A drone's outer wing plugs on with a 30 mm carbon tube, and near the tube's outboard end a block has to pass the wing's bending load from the wing's spar into it: up to 550 N vertically, either way, at 3 g. Taking the tube's axis and the inboard face of a plywood rib as datum, the spar's flat web is ahead of the axis, 16.7 mm away at the rib and 19.9 mm away 24 mm further inboard, and flat for about 16 mm above and below the axis; the skins leave 19 mm above and below, and the tube stops 1.5 mm short of the rib. We build 200 a year, half for each wing, and the wing sees -10 to 40 °C.

The load is mostly shear between a round tube and a flat web, so the block is a sleeve with a solid saddle on its front.

The sleeve is 24 mm long and 35 mm in outside diameter, with a 30.16 mm bore that leaves room for glue. The saddle is 30 mm high and ends in a flat face cut to the web's sweep, about 7.7°. That gives some 725 mm² of bond, and 550 N makes 0.8 MPa in shear.

The tube's axis stands about 18 mm behind the web, so the load also tries to roll the block off it. Its outboard end is therefore set against the rib and bonded there too. The sleeve's wall thins to about 1.6 mm beside the web at that end, where the web comes closest.

The block is symmetrical above and below the axis, so turned over it fits the other wing. Sintered PA12 gives the skewed face and the bore in one piece. It holds only about ±0.3 mm, though, so a bore can come out at 29.9 mm and stop the tube; a tight one is opened to 30.16 mm with an adjustable reamer before bonding.

The part in build123d (millimetres):

```python
"""Outer joiner block, as it sits in the right wing.

The origin is on the tube's axis, halfway along the block. X runs aft, Y outboard and Z up; the rib's face is at y = 12.
"""

from functools import cache
from build123d import *

WING_Z = 210                        # chord plane
AXIS_Z = 215                        # the tube's axis
WING_FOIL = (0.15, 0.02)            # thickness and camber
EDGE = 0.6                          # half of a trailing edge
WING_SKIN = 0.95
PLY = 3
THICK_PLATE = 3.04
BOND = 0.08                         # glue line
WING_ROOT, WING_END = (732, 362, 674), (2020, 584, 720)
SPAR_CHORD, SPAR_FLANGES = 0.27, (16, 10)      # flanges at root and tip
WING_RIB_Y = 985
SPAR_X = 497
JOINER_D = 30


def between(a, b, at):
    """The row at any station on the straight line through two rows."""
    return [u + (v - u) * (at - a[0]) / (b[0] - a[0]) for u, v in zip(a[1:], b[1:])]


def foil(s, face, thickness, camber):
    """Height of a four-digit aerofoil off its chord, at the share s of it."""
    half = 5 * thickness * (0.2969 * s ** 0.5 - 0.126 * s - 0.3516 * s ** 2 + 0.2843 * s ** 3 - 0.1036 * s ** 4)
    return half + face * camber * 5.5 * s * (1 - s) * (1 - 0.6 * s)


def wing(s, y, face):
    """Surface of the right outer wing."""
    nose, end = between(WING_ROOT, WING_END, y)
    return Vector(nose + s * (end - nose), y, WING_Z + face * ((end - nose) * foil(s, face, *WING_FOIL) + EDGE * s * s))


def spot(form, x, y, face, depth=0.0):
    """The plane that touches a surface over (x, y), looking outward."""
    def at(u, v):
        nose, end = form(0, v, face).X, form(1, v, face).X
        return form((u - nose) / (end - nose), v, face)

    along = at(x + 0.5, y) - at(x - 0.5, y)
    return Plane(at(x, y), along, along.cross(at(x, y + 0.5) - at(x, y - 0.5)) * face).offset(-depth)


def block(xs, ys, zs):
    return Solid.make_box(*(abs(b - a) for a, b in (xs, ys, zs)), Plane((min(xs), min(ys), min(zs))))


def about(middle, size):
    return middle - size / 2, middle + size / 2


def camber(form, s, y):
    return (form(s, y, 1) + form(s, y, -1)) / 2


def spar_line(y, flange):
    """Middle and height of the outer wing's spar, whose flanges lie against both skins."""
    x = camber(wing, SPAR_CHORD, y).X
    top, bottom = (face * min(face * spot(wing, u, y, face, WING_SKIN + BOND).origin.Z for u in (x - 2, x - flange)) for face in (1, -1))
    return Vector(x, y, (top + bottom) / 2), top - bottom


SPAR_ENDS = [spar_line(y, flange) for y, flange in zip((WING_ROOT[0] + THICK_PLATE + BOND, WING_END[0] - 12), SPAR_FLANGES)]
SPAR_RUN = SPAR_ENDS[1][0] - SPAR_ENDS[0][0]
SPAR_PLANE = Plane(SPAR_ENDS[0][0], SPAR_RUN.cross(Vector(0, 0, 1)), SPAR_RUN)


def ahead_of_spar(gap):
    return SPAR_PLANE * block((-60, gap), (-40, 40), (-20, SPAR_RUN.length))


BLOCK_L = 24
BLOCK_Y = (WING_ROOT[0] + THICK_PLATE + BLOCK_L / 2, WING_RIB_Y - PLY / 2 - BLOCK_L / 2)


def joiner_block(y):
    """Passes the wing's bending from the spar's web into the joiner."""
    web = [(camber(wing, SPAR_CHORD, y + v).X - 0.5 - SPAR_X, v) for v in about(0, BLOCK_L)]
    with BuildPart() as saddle:
        with BuildSketch():
            Polygon(*web[::-1], (0, -BLOCK_L / 2), (0, BLOCK_L / 2), align=None)
        extrude(amount=JOINER_D / 2, both=True)
        Cylinder(JOINER_D / 2 + 2.5, BLOCK_L, rotation=(90, 0, 0))
        Cylinder(JOINER_D / 2 + BOND, BLOCK_L, rotation=(90, 0, 0), mode=Mode.SUBTRACT)
        add(Pos(-SPAR_X, -y, -AXIS_Z) * ahead_of_spar(0.05), mode=Mode.SUBTRACT)
    return saddle.part


@cache
def make_outer_joiner_block():
    return joiner_block(BLOCK_Y[1])


result = make_outer_joiner_block()
```
